On the vertical slide of a die bonder, this part joins the rail's carriage to the tool head's support. From the centre of the carriage's mounting face (x right, z up), four M3 threads 3 mm deep lie at x = ±7.5, z = ±5; the support is screwed on from below at z = -21.5 by two M3 screws at x = ±8, 4 mm in front of that face, a lift spring's M3 anchor sits at x = 15, z = -18, and two M4 screws for clips at x = -23 and 15, z = 9. A bronze brake leaf 16 mm wide, meant to hold about 3 N, rubs on a left-facing edge at x = -30 and sweeps z = -18 to 12, and an 8 mm inductive sensor behind the part at x = -19 must be about half covered when its centre is at z = 15.5; the support can tip with 240 N x 33 mm = 7.9 N m, and 100 a year are needed.

Besides holding the tool head, this plate is the brake's track and the sensor's target, and those two jobs set its outline. Its left edge runs from z = -21.5 to 15, so the brake leaf stays on it with about 3 mm to spare at each end. The top edge at 15 covers about half of the sensor at the height asked for. On the right the plate ends 5 mm past the spring's anchor.

It is milled from 6061 plate and anodised, because the leaf would wear bare aluminium.

The thickness of 8 mm gives the support's screws a lever of 4 mm to either edge. At 7.9 N m each then pulls with 7900 / 4 / 2 = about 990 N, which an M3 screw carries. The carriage's screw heads are sunk 2.5 mm. That leaves 5.5 mm under them, and M3 x 8 screws enter the 3 mm threads by 2.5 mm.

CAD program (CadQuery, mm):

```python
"""Z plate; the centre of the carriage's mounting face lies at x = 0, y = 124, z = 137."""

import cadquery as cq

SIDES = (-1, 1)
CLEAR = {2: 2.4, 3: 3.4, 4: 4.5, 5: 5.5}  # clearance holes
COUNTERBORE = {2: 4.2, 3: 6.5, 4: 8, 5: 10}
TAP_DEPTH = {3: 8, 4: 10, 5: 12}  # blind tapped holes
WAY_HEIGHT = 10
CARRIAGE_HOLES = [(along, across) for along in (-5, 5) for across in (-7.5, 7.5)]
WAY_EDGE = 1
CARRIAGE_GRIP = 5.5
STAGE_HALF = 30
UPRIGHT_Y = (133, 142)
Z_CARRIAGE_Z = 137
Z_WAY_Y = UPRIGHT_Y[0] + WAY_EDGE
Z_PLATE_Y, Z_PLATE_TOP, Z_PLATE_SCREW_HALF = (Z_WAY_Y - WAY_HEIGHT - 8, Z_WAY_Y - WAY_HEIGHT), 152, 8
LIFT_X = 15
LIFT_Z = (119, 171.5)
SUPPORT_Z = 110.5
SUPPORT_T = 5
SUPPORT_TOP = SUPPORT_Z + SUPPORT_T
Z_PLATE_CLIP_X = (-23, 15)
Z_PLATE_CLIP_Z = 146

face, back = Z_PLATE_Y
front = cq.Workplane("XZ", origin=(0, face, 0))
underside = cq.Workplane("XY", origin=(0, (face + back) / 2, SUPPORT_TOP))

plate = (
    front.moveTo(-STAGE_HALF, SUPPORT_TOP)
    .rect(STAGE_HALF + LIFT_X + 5, Z_PLATE_TOP - SUPPORT_TOP, centered=False)
    .extrude(face - back)
    .edges(">X and >Z")
    .fillet(3)
)
plate = (
    plate.copyWorkplane(front)
    .pushPoints([(across, Z_CARRIAGE_Z + along) for along, across in CARRIAGE_HOLES])
    .cboreHole(CLEAR[3], COUNTERBORE[3], back - face - CARRIAGE_GRIP)
)
plate = plate.copyWorkplane(front).pushPoints([(LIFT_X, LIFT_Z[0])]).hole(3)
plate = (
    plate.copyWorkplane(front)
    .pushPoints([(x, Z_PLATE_CLIP_Z) for x in Z_PLATE_CLIP_X])
    .hole(4)
)
plate = (
    plate.copyWorkplane(underside)
    .pushPoints([(side * Z_PLATE_SCREW_HALF, 0) for side in SIDES])
    .circle(3 / 2)
    .cutBlind(TAP_DEPTH[3])
)

result = plate
```
